This rear rail carries 12 mm carrier tape onward from the entry rail while cover tape is sealed on; 40 a year. From the seam (x, downstream to 282), the pockets' line (y, back to 22) and the top (z, down to 15), in mm: tape at z 1.5, edge y 7.25, pockets within y 2.5; 70 N from a 32 x 0.5 blade edge at x 132, y 4; a 4 thick feed wheel, 40.8 over pins, 16 hub behind, about x 231.5, z 20.45, y 5.5. Screws at y 17.5 hold the entry rail's 23.6 long tongue, its upper end edge chamfered 1, below z 7.5 (x 6, 18; 3 mm dowel 12), posts (68, 197) and press block (75.5, 83; tongue 9 x 3 at 92); at y 10.5, flush 1 mm lips reaching y 13.5 (12, 54, 110, 179, 206, 256); in the back face, sealer (105.5, 158.5; z 5) and guide (36.5, 47.5; z 7.5).

The rail is both slideway and anvil: tape rubs along it, and the blade presses on it with 70 / (32 x 0.5) = 4.4 MPa. It is milled from stainless 420 and hardened against wear.

The groove's wall stands at 7.35 mm, 0.1 mm behind the tape, so that a small misfit at the seam does not catch the tape's edge. The rail begins 3 mm from the pockets' line, 0.5 mm clear of the pockets.

A 42 mm bore gives the wheel 0.6 mm beyond its pins and breaks through the tape's ledge, so that the pins reach the feed holes. It ends 0.5 mm behind the wheel, and a 20 mm bore lets the hub out at the back.

The lap is 7.5 mm thick and 24 mm long. Its inside corner and the wheel bore's have 1 mm radii, because sharp ones could crack in the quench. A notch 9.2 mm wide and 3.2 mm deep takes the press block's tongue.

The model, in CadQuery:

```python
"""Back seal rail.

x = 0 lies 22 mm downstream of the seam, and x runs upstream; y = 0 is the pockets' line; z = 0 is the top, and z runs up.
"""

import math
import cadquery as cq

CLEAR = {3: 3.4, 4: 4.5, 5: 5.5, 6: 6.6, 8: 9, 10: 11}
COUNTERBORE = {3: 6, 4: 8, 5: 10, 6: 11, 8: 15, 10: 17}
TAPE_T, HOLE_PITCH, POCKET_PITCH, HOLE_EDGE, HOLE_ROW = 0.3, 4, 8, 1.75, 5.5
TAPE_BACK = HOLE_ROW + HOLE_EDGE  # from the pockets' line
SEAL_PLAY = 0.1  # behind the tape in the seal rail; the back entry rail's wall is its datum
POST_X = 275
POST_W = 40
HEAD_BASE_X = POST_X - POST_W / 2
LIFT_Z = 57
LIFT_T = 23
ARM_W = 13
NOZZLE_X = HEAD_BASE_X - LIFT_Z - LIFT_T - ARM_W / 2
TRACK_END = -260
TRACK_SEAM = 22
LAP = 24
TRACK_HALF, TRACK_T, CHANNEL, LIP_EDGE, LIP_T, GROOVE = 22, 15, 3, 13.5, 1, 0.5
TAPE_FLOOR = -LIP_T - GROOVE
LEDGE = 17.5
LIP_SCREW_Y = 10.5
TRACK_POSTS = (-175, -46, 220)
LAP_SCREWS, LAP_SINK, TRACK_SINK = (4, 16), 3.5, 5
LAP_DOWEL_X = sum(LAP_SCREWS) / 2
LAP_DOWEL_D = 3
QUENCH_R = 1  # in the hardened rails' inside corners
MIDDLE_LIP_SCREWS = (-32, 10)
EXIT_LIP_SCREWS = (-241, -199, -157)
SEAL_LIP_SCREW = -88
WHEEL_LIP_SCREWS = (EXIT_LIP_SCREWS[2], SEAL_LIP_SCREW)
WHEEL_COVER_SCREWS = (-234, -184)
PINS = 30
PIN_PROUD = 1.5
WHEEL_PITCH_R = PINS * HOLE_PITCH / (2 * math.pi)
WHEEL_R = 18.9
WHEEL_T = 4
WHEEL_HUB_D = 16
WHEEL_ROOM, WHEEL_ROOM_D = HOLE_ROW + WHEEL_T / 2 + 0.5, 2 * (WHEEL_R + PIN_PROUD + 0.6)
HUB_ROOM_D = WHEEL_HUB_D + 4
INDEX_X = NOZZLE_X - 47 * POCKET_PITCH - HOLE_PITCH / 2  # a pocket stands under the nozzle when a pin is upright
INDEX_Z = round(TAPE_FLOOR + TAPE_T / 2 - WHEEL_PITCH_R, 2)
SEAL_X = -110
SEAL_BASE_T = 10
SEAL_BASE_SCREWS = (-26.5, 26.5)
GUIDE_X = -20
GUIDE_FOOT_SCREWS = (-5.5, 5.5)
PRESS_X = -70
PRESS_SCREWS = [(-61, LEDGE), (-53.5, LEDGE)]
PRESS_NOTCH_W = 9.2
PRESS_NOTCH_R = 3.2
PRESS_NOTCH_DEPTH = 3.2

groove_edge = TAPE_BACK + SEAL_PLAY
top = cq.Workplane("XY")
back = cq.Workplane("ZX", origin=(0, TRACK_HALF, 0))  # its points are (z, x)
wheel_seat = cq.Workplane("XZ", origin=(INDEX_X, 0, INDEX_Z))

# The entry rail's tongue goes under the seal rail.
lap = (
    cq.Workplane("XY")
    .box(LAP, 2 * TRACK_HALF, TRACK_T / 2, centered=(False, True, False))
    .translate((TRACK_SEAM - LAP, 0, -TRACK_T))
    .edges("<X and >Z")
    .fillet(QUENCH_R)
)

notch = (
    cq.Workplane("XY", origin=(PRESS_X, TRACK_HALF + groove_edge, 0))
    .rect(PRESS_NOTCH_W, 2 * TRACK_HALF)
    .extrude(-PRESS_NOTCH_DEPTH)
    .edges("|Z")
    .fillet(PRESS_NOTCH_R)
)

room = (
    wheel_seat.circle(WHEEL_ROOM_D / 2)
    .extrude(-WHEEL_ROOM)
    .faces(">Y")
    .edges()
    .fillet(QUENCH_R)
)
hub_room = wheel_seat.circle(HUB_ROOM_D / 2).extrude(-TRACK_HALF, combine=False)

# One side of the track, with the lip's rebate and the groove for 12 mm tape.
rail = (
    cq.Workplane("YZ", origin=(TRACK_END, 0, 0))
    .polyline([
        (CHANNEL, -TRACK_T),
        (TRACK_HALF, -TRACK_T),
        (TRACK_HALF, 0),
        (LIP_EDGE, 0),
        (LIP_EDGE, -LIP_T),
        (groove_edge, -LIP_T),
        (groove_edge, TAPE_FLOOR),
        (CHANNEL, TAPE_FLOOR),
    ])
    .close()
    .extrude(TRACK_SEAM - TRACK_END)
    .cut(lap)
    .cut(notch)
    .cut(room)
    .cut(hub_room)
)

# Holes from above
rail = (
    rail.copyWorkplane(top)
    .pushPoints([(x, LEDGE) for x in LAP_SCREWS])
    .cboreHole(CLEAR[3], COUNTERBORE[3], LAP_SINK)
    .pushPoints([(x, LEDGE) for x in TRACK_POSTS[:2]])
    .cboreHole(CLEAR[3], COUNTERBORE[3], TRACK_SINK)
    .pushPoints([(LAP_DOWEL_X, LEDGE)])
    .hole(LAP_DOWEL_D)
    .pushPoints([(x, LIP_SCREW_Y) for x in MIDDLE_LIP_SCREWS + WHEEL_COVER_SCREWS + WHEEL_LIP_SCREWS])
    .hole(3, 8)
    .pushPoints(PRESS_SCREWS)
    .hole(3, 8)
)

# Holes from the back
rail = (
    rail.copyWorkplane(back)
    .pushPoints([(-SEAL_BASE_T / 2, SEAL_X + x) for x in SEAL_BASE_SCREWS])
    .hole(3, 8)
    .pushPoints([(-TRACK_T / 2, GUIDE_X + x) for x in GUIDE_FOOT_SCREWS])
    .hole(4, 8)
)

result = rail
```
